This is the non-rotating half of a helicopter drone's swashplate. It slides and tilts up to 10 degrees, and passes the movement to a ring turning above it.

The datum is the tilt centre on the mast axis.
- Inside: the outer race of a spherical bearing, 35 across and 12 wide, centred on the datum. A fixed tube of 20 runs through it.
- Above: a thin ball bearing of 40 x 52 x 7, its middle 13 up; this ring carries the inner race. The turning ring starts 8 up, outside the bearing.
- Around: three link balls at radius 44, at 0, 120 and 240 degrees, held by radial M3 screws. Each ball's seat is 4.5 inside its centre.
- At 180 degrees: a 3 mm steel pin from radius 26 to 58, which keeps the ring from turning.

Each link pushes or pulls with up to 160 N. Temperature runs from -40 to +40 °C. Ten a year.

Two bearings on one axis decide the order of work. The blank is turned first, then the arms are milled out of its flange.

The spherical race presses into a bore of 34.96, up to a shoulder at its top. Above it a neck 43 across meets only the inner race of the thin bearing, whose seat is 39.97. That 0.03 of play is for retaining compound, since the links push and pull and heat changes the fit. The upper bore of 32 stays about 3 mm clear of the fixed tube at 10 degrees of tilt.

Three arms end at radius 39.5, where the balls seat, and a fourth at 37 holds the pin in a press hole. They are 9 wide and 10 high, and their tops lie 4 below the turning ring when level. At an arm's root, 160 x 19 / 150 gives 20 MPa. The size comes from room around the M3 threads, 8 deep. 7075 gives those short threads strength at low mass.

The model, in OpenSCAD:

```openscad
// Lower ring.

$fn = 96;

HUB_Z = 592;
THIRDS = [0, 120, 240];
PITCH = 0.5;  // ISO metric coarse, M3
LEAD = 0.5;  // lead-in chamfer of seats and shaft ends
PRESS = 0.02;
BOND = 0.03;  // play of a seat that is bonded with retaining compound
eps = 0.01;

BALL_HALF = 4.5;
HORN = 20;
LINK = 60;
SWASH_Z = 519;
SWASH_BALL_D = 35;
SERVO_R = 64;
SWASH_BEARING = [40, 52, 7];  // 6808
LOWER_BALL_R = SERVO_R - HORN;
UPPER_RISE = HUB_Z - LINK - SWASH_Z;
RING_SEAT = UPPER_RISE - SWASH_BEARING[2] / 2;
GUIDE_PIN = 3;
GUIDE_PIN_R = 26;
GUIDE_ARM_R = 37;
ARM_R = LOWER_BALL_R - BALL_HALF;

ball_r = (SWASH_BALL_D - 2 * PRESS) / 2;
bearing_r = (SWASH_BEARING[0] - BOND) / 2;
top = RING_SEAT + SWASH_BEARING[2];

LOWER_RING_PROFILE = [
    [ball_r, -6 + LEAD], [ball_r + LEAD, -6],
    [41, -6], [41, 4], [21.5, 4], [21.5, RING_SEAT],
    [bearing_r, RING_SEAT],
    [bearing_r, top - LEAD], [bearing_r - LEAD, top],
    [16, top], [16, 6], [ball_r, 6]
];

// A place that faces away from the z axis.
module radial(r, degrees) {
    rotate([0, 0, degrees]) translate([r, 0, 0]) rotate([0, 90, 0]) children();
}

// Drills down from the origin.
module hole(d, depth) {
    translate([0, 0, -depth]) cylinder(d = d, h = depth + eps);
}

// A blind thread and the tap drill's room under it.
module tapped(d, depth) {
    core = (d - PITCH) / 2;
    deep = depth + 3 * PITCH;
    rotate_extrude()
        polygon([[0, eps], [d / 2, eps], [d / 2, -depth], [core, -depth],
                 [core, -deep], [0, -deep - 0.6 * core]]);
}

module arm(angle, reach, width) {
    rotate(angle)
        offset(r = 1) offset(delta = -1)
            translate([0, -width / 2]) square([reach, width]);
}

// A disc with square-ended arms and round roots.
module star(hub_r, width, root = 3.2) {
    offset(r = -root) offset(delta = root) {
        circle(hub_r);
        for (a = THIRDS) arm(a, ARM_R, width);
        arm(180, GUIDE_ARM_R, width);
    }
}

difference() {
    intersection() {
        rotate_extrude() polygon(LOWER_RING_PROFILE);
        linear_extrude(40, center = true) star(25, 9);
    }
    for (a = THIRDS) radial(ARM_R, a) tapped(3, 8);
    radial(GUIDE_ARM_R, 180) hole(GUIDE_PIN - PRESS, GUIDE_ARM_R - GUIDE_PIN_R + 1);
}
```
